This part links the piston of an air gripper to its two jaws: 10 mm down must push both jaws 10 mm outward, and the return must pull them in. Heights are from the gripper's underside with the piston up; x is from the piston axis; mm.

- Two rollers, 8 diameter and 6 long with 0.3 chamfers, at x=±5.5, z=18, in jaw forks 6.4 wide. They are fed in sideways above the jaws, whose top is z=24.5. Each fork's floor rises outward at 45° and passes 7.5 below the roller's axis, measured square to the slope.
- Housing pocket 48 x 14, ceiling z=35; a floor plate at z=1 must clear at full stroke.
- Bronze bush, bore 10, from z=35 to 42.7, with an O-ring above it.
- Piston seated on the end at z=70, in a 10 mm pilot, held by an M5 screw that reaches down to z=58.8.
- Load 720 N along the axis; one roller may take all of it.
- Greased, dusty air. 1,000 a year.

Equal travels call for tracks at 45°. One roller can press with 720 x √2 = 1,020 N, about 1,300 MPa of line contact over 5.4 mm, which soft steel would not survive. So the part is 16MnCr5, milled and turned, case hardened, then ground on rod and tracks.

Plate and rod are one piece, with no joint between them. The plate is 44 x 23 x 6 mm and clears the ceiling and, at full stroke, the floor by 0.5 mm each. Its lower corners are cut off at 45°, 7 mm from the rollers' paths, which clears the forks' floors by 0.5 mm throughout the stroke. Tracks 8.03 mm wide leave 0.03 mm of play. Each runs 1 mm past the roller's upper position, which lifts a roller 0.2 mm clear of the jaw's top, so it can be fed in there. At the lower end 0.4 mm is spare. The thinnest wall, at the tracks' upper ends, is 1.8 mm.

The rod is 9.96 mm, with a 9.4 mm relief next to the plate for the grinding wheel. Its M5 thread is 12.5 mm deep, for 11.2 mm of screw.

The part in CadQuery (millimetres):

```python
"""Slide. The origin is where the rod leaves the plate."""

import math
import cadquery as cq

M5 = (5, 0.8, 4.2)
DRILL_POINT = 0.3  # length of a 118 degree point, in diameters
STROKE = 10  # of the piston, and of each jaw
TRACK_ANGLE = 45
ROLLER_X, ROLLER_Z, ROLLER_D = 5.5, 18, 8
TRACK_W = ROLLER_D + 0.03  # ground after hardening
TRACK_OVERRUN, TRACK_FEED = 0.4, 1
TRACK_WAY = (math.cos(math.radians(TRACK_ANGLE)), math.sin(math.radians(TRACK_ANGLE)))
TRACK_L = TRACK_OVERRUN + STROKE / TRACK_WAY[1] + TRACK_FEED
SLIDE_T, SLIDE_CORNER = 6, 3
SLIDE_RIM, SLIDE_FLANK = 6.5, 7  # from a roller's path to the square edges, and to the slanted ones
SLIDE_Z = ROLLER_Z + STROKE + SLIDE_RIM  # its top edge, where the rod starts
SLIDE_HALF, SLIDE_H = ROLLER_X + STROKE + SLIDE_RIM, STROKE + 2 * SLIDE_RIM
SLIDE_CUT = SLIDE_FLANK / TRACK_WAY[1] - SLIDE_RIM
SLIDE_OUTLINE = [(-SLIDE_HALF, 0), (-SLIDE_HALF, -SLIDE_RIM - SLIDE_CUT), (-ROLLER_X - SLIDE_CUT, -SLIDE_H),
                 (ROLLER_X + SLIDE_CUT, -SLIDE_H), (SLIDE_HALF, -SLIDE_RIM - SLIDE_CUT), (SLIDE_HALF, 0)]
TRACK_X = ROLLER_X + (TRACK_L / 2 - TRACK_OVERRUN) * TRACK_WAY[0]  # middle of a track, on the slide
TRACK_Z = ROLLER_Z - SLIDE_Z + (TRACK_L / 2 - TRACK_OVERRUN) * TRACK_WAY[1]
ROD_D, ROD_FIT, ROD_L, ROD_CHAMFER = 10, 0.04, 35.5, 0.5
RELIEF_D, RELIEF_W, ROD_TAPPED, ROD_DRILLED = 9.4, 1.6, 12.5, 15


def tapped(thread, depth, drill_depth):
    """A tapped hole that runs down from z = 0, with the drill's point."""
    major, _, drill = thread
    return (
        cq.Workplane("XZ")
        .polyline([(0, 0), (major / 2, 0), (major / 2, -depth), (drill / 2, -depth),
                   (drill / 2, -drill_depth), (0, -drill_depth - DRILL_POINT * drill)])
        .close()
        .revolve(360, (0, 0), (0, 1))
    )


slide = (
    cq.Workplane("XZ")
    .polyline(SLIDE_OUTLINE).close()
    .extrude(SLIDE_T / 2, both=True)
    .edges("|Y").fillet(SLIDE_CORNER)
)
for side in (-1, 1):
    track = (
        cq.Workplane("XZ")
        .center(side * TRACK_X, TRACK_Z)
        .slot2D(TRACK_L + TRACK_W, TRACK_W, side * TRACK_ANGLE)
        .extrude(SLIDE_T, both=True)
    )
    slide = slide.cut(track)

relief = cq.Workplane("XY").circle(RELIEF_D / 2).extrude(RELIEF_W)
rod = (
    cq.Workplane("XY", origin=(0, 0, RELIEF_W))
    .circle((ROD_D - ROD_FIT) / 2)
    .extrude(ROD_L - RELIEF_W)
    .faces(">Z").edges().chamfer(ROD_CHAMFER)
)

result = (
    slide
    .union(relief)
    .union(rod)
    .cut(tapped(M5, ROD_TAPPED, ROD_DRILLED).translate((0, 0, ROD_L)))
)
```
